The rotating top of a small outrunner motor joins the magnet ring to the shaft and must let air into the windings. Heights are from the shaft's flange, on which it sits. The shaft is 5.02 mm in diameter there, and a 10 mm propeller hub clamps down on the part 4 mm up. A steel ring, 27.8 mm outside and 26 mm inside, has its top 1.2 mm below the flange; fourteen magnets 3.3 mm wide are glued inside it, evenly spaced, with their tops 2.2 mm below. Windings reach 10 mm radius and come within 1.3 mm of the flange's level, the stator has 11 mm radius, and a fixed guard stands at 15.2 mm. Torque peaks at 0.076 N m, and speed is 27,000 rpm loaded, 37,000 unloaded. With four to a craft, 20,000 are needed a year.

At 37,000 rpm, running true matters most. The shaft's bore and the 25.98 mm spigot for the ring are therefore turned in one chucking, and the windows are milled afterwards. Aluminium 7075-T6 is light and holds a small thread well.

- The 5 mm bore presses on the shaft by 0.02 mm. An M2 set screw in the 9 mm collar backs it up, with 2 mm of wall for its thread.
- Eight windows let air through and leave spokes 2.3 mm wide. Torque puts 0.076 / 0.0121 / 8 = 0.8 N on each spoke's end, about 4 MPa at its root.
- The underside stays level with the flange out to 10.4 mm radius, 1.3 mm above the windings, then slopes down to the ring.
- Below the spigot, a comb with fourteen gaps of 3.36 mm spaces the magnets while their glue sets.

Tumbling breaks the cut edges before anodising.

CAD program (CadQuery, mm):

```python
"""Bell. z runs up from the motor's mounting face; the shaft's flange, on which the bell sits, is at z = 11.7."""

import math
import cadquery as cq

M2 = 2
LEAD_IN = 0.3
POLES = 14
MAGNET_W = 3.3
COMB_H, COMB_GAP = 1.2, MAGNET_W + 0.06  # teeth under the bell's spigot space the magnets
RING_D = 27.8
RING_Z = 3.7
RING_H = 6.8
RING_TOP = RING_Z + RING_H
SPIGOT_D, SPIGOT_H, SPIGOT_BORE, BELL_UNDER, BELL_TOP, COLLAR_D, COLLAR_TOP = 25.98, 1, 24.4, 11.7, 13.3, 9, 15.7
SPOKES, SPOKE_W, WINDOW_R, SET_SCREW_Z = 8, 2.3, 12.1, 14.1
SEAT_D = 5


def polar(r, degrees):
    return r * math.cos(math.radians(degrees)), r * math.sin(math.radians(degrees))


BELL_OUTSIDE = [(RING_D / 2, RING_TOP), (RING_D / 2, RING_TOP + 0.6), (RING_D / 2 - 0.5, RING_TOP + 0.7), (11.4, BELL_TOP - 0.2), (COLLAR_D / 2, BELL_TOP), (COLLAR_D / 2, COLLAR_TOP - 0.2), (COLLAR_D / 2 - 0.2, COLLAR_TOP)]
COMB_Z = RING_TOP - SPIGOT_H - COMB_H
BELL_INSIDE = [(10.4, BELL_UNDER), (SPIGOT_BORE / 2, RING_TOP), (SPIGOT_BORE / 2, COMB_Z)]


def bell_window():
    half = 180 / SPOKES
    apex = (SPOKE_W / 2 / math.sin(math.radians(half)), 0)
    corner = half - math.degrees(math.asin(SPOKE_W / 2 / WINDOW_R))
    return (
        cq.Workplane("XY", origin=(0, 0, RING_TOP - SPIGOT_H))
        .moveTo(*apex)
        .lineTo(*polar(WINDOW_R, -corner))
        .threePointArc((WINDOW_R, 0), polar(WINDOW_R, corner))
        .close()
        .extrude(COLLAR_TOP)
        .edges("|Z")
        .fillet(1.1)
    )


def comb_gaps():
    return (
        cq.Workplane("XY", origin=(0, 0, COMB_Z))
        .polarArray((SPIGOT_BORE + SPIGOT_D) / 4, 0, 360, POLES)
        .rect(4, COMB_GAP)
        .extrude(COMB_H)
    )


spigot = SPIGOT_D / 2
part = (
    cq.Workplane("XZ")
    .polyline([(SEAT_D / 2, BELL_UNDER + LEAD_IN), (SEAT_D / 2 + LEAD_IN, BELL_UNDER), *BELL_INSIDE, (spigot - 0.2, COMB_Z), (spigot, COMB_Z + 0.2), (spigot, RING_TOP), *BELL_OUTSIDE, (SEAT_D / 2, COLLAR_TOP)])
    .close()
    .revolve(360, (0, 0, 0), (0, 1, 0))
)
window = bell_window()
for k in range(SPOKES):
    part = part.cut(window.rotate((0, 0, 0), (0, 0, 1), 360 / SPOKES * k))
part = part.cut(comb_gaps())
set_screw = cq.Workplane("YZ").center(0, SET_SCREW_Z).circle(M2 / 2).extrude(COLLAR_D / 2 + 0.2)

result = part.cut(set_screw)
```
